- Upright shaft on which a robot's arm turns 80° each way. Heights are below the underside of the arm's base plate.
- Base plate: 8 mm thick, 20 mm centre hole, four M4 threads on 42 mm. The arm must stand true to the shaft.
- Two flanged ball bearings, 20 x 32 x 7 mm, have their outer faces at 6.5 and 41.5 mm.
- Screw heads on the fixed shelf reach up to 5.8 mm below the plate, 24 mm from the axis.
- A pulley, bore 20 mm, sits from 43 to 71 mm and is held by two M4 set screws at a right angle, at 67 mm. Peak torque 8 N m. Its belt pulls the shaft toward the robot's rear with about 280 N, at 53 mm.
- Three cables of 4.5 to 5.5 mm pass up the middle, in rubber bushes with a 12 mm bore.
- Tipping moment: up to 45 N m, with a loaded arm pushed down at the hand.
- Two a year.

Cables through the middle and 45 N m across it settle the section: 20 mm outside for the bearings and 14 mm inside for the bushes. Its modulus is 597 mm³, so the moment gives 75 MPa. That is easy for C45, which also takes set screws better than aluminium. The bearings' centres are 28 mm apart and see about 1.6 kN each from the tipping moment. With the arm straight ahead the belt's pull adds 0.15 kN at the upper one and 0.43 kN at the lower, which makes about 1.8 and 2.0 kN.

It is turned in one piece with its flange, 56 mm across and 5 mm thick, which leaves 0.8 mm over the shelf's screw heads. Four countersunk M4 go up through the flange, so no heads stand below it. A 19.96 mm spigot, 4 mm long, centres the base plate.

A 23 mm shoulder rests on the upper bearing's inner ring, and a circlip groove lies directly under the lower one. Together they hold the arm endwise.

At the lower end two flats, 1 mm deep and 10 mm long, give the pulley's set screws a seat. The shaft is blackened against rust.

The part in FreeCAD (millimetres):

```python
"""Yaw shaft. Origin: the face that carries the yaw plate."""

import math
import FreeCAD as App
import Part
from FreeCAD import Vector

CLEAR = {3: 3.4, 4: 4.5, 5: 5.5, 6: 6.6, 8: 9, 10: 11}  # ISO 273 medium clearance holes
LEAD_IN = 0.4
MOUNT_T = 6
MOUNT_Z = 921
HOUSING_H = 26
YAW_SHAFT_D, YAW_SHAFT_BORE, YAW_SHAFT_END, YAW_FLAT, YAW_FLAT_L = 20, 14, 863, 1, 10
YAW_FLANGE_D, YAW_FLANGE_T, YAW_SPIGOT_H, YAW_PCD = 56, 5, 4, 42
YAW_PLATE_T = 8
YAW_TOP = 943
BEARINGS = {  # bore, outside, width, flange
    "F6001": (12, 28, 8, 30.5, 1.5), "F6804": (20, 32, 7, 35, 1.5), "F6803": (17, 26, 5, 28, 1), "F6703": (17, 23, 4, 24.5, 0.8), "F6800": (10, 19, 5, 21, 1), "6800": (10, 19, 5, 0, 0),
    "F688": (8, 16, 5, 18, 1.1)}
CIRCLIPS = {10: (9.6, 1, 3.3), 12: (11.5, 1, 3.3), 17: (16.2, 1, 3.8), 20: (19, 1.2, 4)}  # DIN 471: groove, thickness, lug
UP = Vector(0, 0, 1)


def ring(pcd, count=4, start=45, z=0):
    turns = [math.radians(start + 360 * k / count) for k in range(count)]
    return [Vector(pcd / 2 * math.cos(a), pcd / 2 * math.sin(a), z) for a in turns]


def pair(half, middle=0):
    return (middle - half, middle + half)


def holes(d, depth, way, points):
    return [Part.makeCylinder(d / 2, depth, p, way) for p in points]


def sunk_holes(thread, depth, way, points):
    """Clearance holes for ISO 10642 heads."""
    heads = [Part.makeCone(1.12 * thread, thread / 2, 0.62 * thread, p, way) for p in points]
    return holes(CLEAR[thread], depth, way, points) + heads


def block(xs, ys, zs):
    corner = Vector(min(xs), min(ys), min(zs))
    return Part.makeBox(max(xs) - min(xs), max(ys) - min(ys), max(zs) - min(zs), corner)


def round_stock(start, steps, bores, edge=LEAD_IN):
    """A turned shape along z from start: steps and bores are (diameter, z where it ends). Both ends get their lead-in."""
    def side(rows):
        return [Vector(d / 2, 0, z) for (d, z1), z0 in zip(rows, [start] + [z for _, z in rows]) for z in (z0, z1)]

    points = side(steps) + side(bores)[::-1]
    profile = Part.Face(Part.makePolygon(points + points[:1]))
    piece = profile.revolve(Vector(0, 0, 0), UP, 360)
    ends = (start, steps[-1][1])
    rims = [e for e in piece.Edges
            if isinstance(e.Curve, Part.Circle) and any(abs(e.Curve.Center.z - z) < 1e-4 for z in ends)]
    return piece.makeChamfer(edge, rims)


def groove(shaft, z, way):
    """Steps of a DIN 471 groove whose ring bears on a face at z and lies on that side of it."""
    bottom, thick, _ = CIRCLIPS[shaft]
    low, high = sorted((z, z + way * (thick + 0.1)))
    return [(shaft, low), (bottom, high)]


face, flange = YAW_TOP - YAW_PLATE_T, BEARINGS["F6804"][4]
end, seat, clip = YAW_SHAFT_END - face, MOUNT_Z + MOUNT_T + flange - face, MOUNT_Z - HOUSING_H - flange - face
shaft = round_stock(end, [*groove(YAW_SHAFT_D, clip, -1), (YAW_SHAFT_D, seat), (23, -YAW_FLANGE_T), (YAW_FLANGE_D, 0), (YAW_SHAFT_D - 0.04, YAW_SPIGOT_H)], [(YAW_SHAFT_BORE, YAW_SPIGOT_H)])
flat, across = (YAW_SHAFT_D / 2 - YAW_FLAT, YAW_SHAFT_D), pair(YAW_SHAFT_D)
for xs, ys in ((flat, across), (across, flat)):  # flats for the pulley's two set screws
    shaft = shaft.cut(block(xs, ys, (end, end + YAW_FLAT_L)))
shaft = shaft.cut(sunk_holes(4, YAW_FLANGE_T, UP, ring(YAW_PCD, z=-YAW_FLANGE_T)))

result = shaft
Part.show(result)
```
